End frame of a resistor bank, one at each end of a stack of hot grids.

- Datum: middle of the bank, x along the grids, y up, z along the rods. The stack needs the inner face at z = 266.5.
- Rods in 18 mm bushes pass through at x = ±258, y = 121. The one at x = -258 stays put. The one at x = 258 moves outward by up to 35 mm as the grids heat. Washers of 37 mm slide on the outside.
- Combs end in tenons 5 thick and 20 high, from y = 127 to 147: at x = -82 and 62 above, and at -154, -10 and 134 below the middle.
- Posts with M12 threads stand below y = -170 and above y = 170, at x = ±200, z = 303.
- Side members join it with M8 bolts at z = 303, y = -75 and -145. The grids' ears end at x = ±282 when cold; a 4 mm wire fills the gap between their tips and the side member whose inner face is at x = -286.
- Load: 300 N from its own bank and 300 N from the one above, and as much sideways in transport.
- 480 a year, for both ends of the bank.

It has to stand on posts, carry posts and take side members, so I bend a tray from 4 mm stainless: 617 x 340 mm with 64 mm flanges all round. The flanges turn outward, which puts the post bolts at z = 303 near the middle of their width.

One rod gets an 18.5 mm hole, the other a slot with 45 mm of travel for the 35 expected. The travel sets the length: at the slot's end the 37 mm washer still lies flat, just short of the bend. That makes the plate lopsided about the bank, with its middle at x = 22.5.

Rod holes, comb mortises and bolt holes are therefore repeated above and below the middle, so that the same plate, turned over, suits the other end. The post holes are slots of 19.5 x 13.5 mm along the rods, for scatter in the bank's length. A window of 380 x 170 mm takes out 2 kg.

CAD program (build123d, mm):

```python
"""End plate. A tray, with a hole for the rod that stays put and a slot for the one that moves. Its holes are paired, so that it suits either end.

Drawn as it stands at the -z end: the origin is the middle of the web's outer face, at x = 22.5, y = 0, z = -270.5 of the bank.
For the +z end it is turned over about x."""

from build123d import *

M8_HOLE = 9
T, BEND_R, CORNER_GAP = 2, 2, 0.2
GRIDS = 20
LEGS = 20
STRIP = 12
SLOT = 12
GRID_T = 2.5
GRID_H = 290
EAR = 48
LEG_PITCH = STRIP + SLOT
GRID_W = LEGS * LEG_PITCH - SLOT
ROD_X = (GRID_W + EAR) / 2
ROD_Z = (GRID_H - EAR) / 2
EAR_TIP = GRID_W / 2 + EAR
SLIDE = 45
SLIDER_HOLE = 18.5
END_PLAY = 1.5
ROD_WASHER = (37, 13, 3)
SPACER_L = 20
BUSH_L = 44
GRID_PITCH = GRID_T + SPACER_L
TERMINAL_T = 3
WIRE_D = 4
STACK = (GRIDS * GRID_PITCH - SPACER_L) / 2  # half length over the grids
CLAMPED = STACK + TERMINAL_T + BUSH_L  # half length over the end bushes
WEB = CLAMPED + ROD_WASHER[2] + END_PLAY  # half length between the end plates
END_L, END_X = 2 * (EAR_TIP + WIRE_D) + SLIDE, SLIDE / 2
END_H, END_FLANGE, END_T, END_R, END_WINDOW, END_SLOT = 340, 64, 4, 5, (380, 170), (19.5, 13.5)
TIE_Z = -110
TIE_BOLTS = 70
COMB_T = 5
COMB_AT = GRID_H / 2 - 18
TENON = 20
COMBS = [(k * LEG_PITCH + 14, s) for s, ks in ((-1, (-7, -1, 5)), (1, (-4, 2))) for k in ks]  # x and edge; each stays on its bridge as the grid grows
INSULATOR_X = 200
INSULATOR_Y = 303
SIDES = (-1, 1)
CORNERS = [(-1, -1), (1, -1), (1, 1), (-1, 1)]


def grid(us, vs):
    return [(u, v) for u in us for v in vs]


def rectangle(u0, v0, u1, v1):
    return Pos((u0 + u1) / 2, (v0 + v1) / 2) * Rectangle(abs(u1 - u0), abs(v1 - v0), mode=Mode.PRIVATE)


def fold(u, s, depth, t=T, r=BEND_R):
    """Section of a flange folded down from a sheet that lies between 0 and t; its outer face is at u and looks toward s."""
    with BuildSketch() as section:
        with Locations((u - s * (r + t), -r)):
            Circle(r + t)
            Circle(r, mode=Mode.SUBTRACT)
        add(rectangle(u - s * (r + t), -r, u, t), mode=Mode.INTERSECT)
        add(rectangle(u - s * t, t - depth, u, -r))
    return section.sketch


def tray(length, width, rim, t=T, r=BEND_R):
    """A sheet with four edges folded down. The corner seams and bend reliefs are left unwelded"""
    inset, relief = 2 * (r + t), t / 2
    with BuildPart() as sheet:
        with BuildSketch():
            Rectangle(length - inset, width - inset - 2 * relief)
            Rectangle(length - inset - 2 * relief, width - inset)
        extrude(amount=t)
        for plane, across, along in ((Plane.XZ, length, width), (Plane.YZ, width, length)):
            with BuildSketch(plane):
                add([fold(s * across / 2, s, rim, t, r) for s in SIDES])
            extrude(amount=(along - inset) / 2 - relief, both=True)
            with BuildSketch(plane):
                add([rectangle(s * (across / 2 - t), t - rim, s * across / 2, -r - relief) for s in SIDES])
            extrude(amount=along / 2 - t - CORNER_GAP, both=True)
    return sheet.part


END_FEET = [s * INSULATOR_X - END_X for s in SIDES]
END_TIES = [s * TIE_Z + k * TIE_BOLTS / 2 for s, k in CORNERS]

with BuildPart() as plate:
    add(tray(END_L, END_H, END_FLANGE, END_T, END_R))
    with BuildSketch():
        with Locations((-ROD_X - END_X, ROD_Z)):
            Circle(SLIDER_HOLE / 2)
        with Locations((ROD_X, ROD_Z)):
            SlotCenterToCenter(SLIDE, SLIDER_HOLE)
        with Locations(*[(x - END_X, COMB_AT + TENON / 2) for x, _ in COMBS]):
            Rectangle(COMB_T + 0.6, TENON + 0.4)
        mirror(about=Plane.XZ)
        RectangleRounded(*END_WINDOW, 20)
    extrude(amount=END_T, mode=Mode.SUBTRACT)
    with BuildSketch(Plane.XZ), Locations(*grid(END_FEET, [WEB + END_T - INSULATOR_Y])):
        SlotOverall(*END_SLOT, rotation=90)
    extrude(amount=END_H, both=True, mode=Mode.SUBTRACT)
    with Locations(Plane.YZ), Locations(*grid(END_TIES, [WEB + END_T - INSULATOR_Y])):
        Hole(M8_HOLE / 2)

result = plate.part
```
